Behind a scrubber's suction chamber a curved rubber blade wipes the floor. The wall backs this blade and holds its screws.

Datum: the blade's centre of curvature in plan, and the floor. Angles count from the middle.
- Blade: 3 mm thick and 50 mm high, standing on the floor. Its front face has a radius of 466 mm and reaches 48 degrees each way.
- Eight M5 shoulder screws hold it from behind, 33 mm above the floor, at ±9, ±21, ±33 and ±44.5 degrees. Their thread is 7 mm long. They stay in when the blade is changed.
- The squeegee's top plate lies above, its underside at 50 mm.
- In use the whole squeegee is set up to 8 mm lower, and the blade's free lip has to bend rearward.
- If the blade catches on an edge, the robot pushes with up to 500 N, the peak of its two drives, spread over about 100 mm.

Constantly wet with detergent; 1,000 a year.

The wall is a strip of stainless 304, laser-cut flat with its outline, then rolled to an outside radius of 466 mm, so the blade lies on it without a gap. The top plate closes it above, and the two are welded and powder-coated.

It is 5 mm thick for the threads. The holes are tapped straight into the strip and give about six turns of M5, so no loose nuts sit in the dirty chamber. They are tapped after rolling, in a jig, which keeps them square to the curve, and plugged while the powder goes on, which would clog them.

The strip runs from 18 to 50 mm above the floor. The 18 mm of free blade below can bend, and 10 mm is still left when the squeegee is set 8 mm lower.

A snag of 500 N at the lower edge, 32 mm from the weld, gives 16 N m on 100 × 5 mm, or 38 MPa. The ends, at 46.5 degrees, leave 16 mm beyond the last screws.

The model, in build123d:

```python
"""Rear wall."""

from functools import cache
from math import cos, radians, sin
from build123d import *

X = Vector(1, 0, 0)
Z = Vector(0, 0, 1)
SIDES = (1, -1)
CUT = Mode.SUBTRACT
BLADE_H = 50
WALL_FOOT = 18
BAND_SCREW_Z = 33
WALL_T = 5
REAR_R = 466
REAR_HALF = 46.5
REAR_SCREWS = (9, 21, 33, 44.5)
FRONT_SCREWS = (5, 20, 28, 35.5)
REAR_STUDS, FRONT_STUDS = ([s * a for s in SIDES for a in half] for half in (REAR_SCREWS, FRONT_SCREWS))


def on(at, way, across=None):
    """The plane at a point whose z points along way."""
    way = Vector(way)
    return Plane(at, x_dir=across or (X if abs(way.X) < 1e-9 else Z.cross(way)), z_dir=way)


def outline(points, plane=Plane.XY):
    """A polygon; a corner with a third number is rounded by it."""
    corners = [p[:2] for p in points]
    clockwise = sum(a[0] * b[1] - a[1] * b[0] for a, b in zip(corners, corners[1:] + corners[:1])) < 0
    with BuildSketch(plane) as shape:
        Polygon(*(corners[::-1] if clockwise else corners), align=None)
        for u, v, r in (p for p in points if len(p) == 3):
            fillet(shape.vertices().sort_by_distance((u, v, 0))[0], r)
    return shape.sketch


def on_arc(r, angle, z=0, centre=0):
    """A place on a squeegee arc, so many degrees to the left of the middle."""
    return Vector(r * sin(radians(angle)), centre + r * cos(radians(angle)), z)


def arc_strip(r, t, z, angles):
    """Strip rolled to an inside radius r."""
    start = Plane((0, 0, 0), x_dir=on_arc(1, angles[1]), z_dir=on_arc(1, angles[1]).cross(Z))
    revolve(outline([(r, z[0]), (r + t, z[0]), (r + t, z[1]), (r, z[1])], start), Axis.Z, angles[1] - angles[0])


def arc_holes(r, angles, d):
    add([Solid.make_cylinder(d / 2, 20, on(on_arc(r - 10, a, BAND_SCREW_Z), on_arc(1, a))) for a in angles], mode=CUT)


@cache
def make_rear_wall():
    with BuildPart() as strip:
        arc_strip(REAR_R - WALL_T, WALL_T, (WALL_FOOT, BLADE_H), (-REAR_HALF, REAR_HALF))
        arc_holes(REAR_R, REAR_STUDS, 5)
    return strip.part


result = make_rear_wall()
```
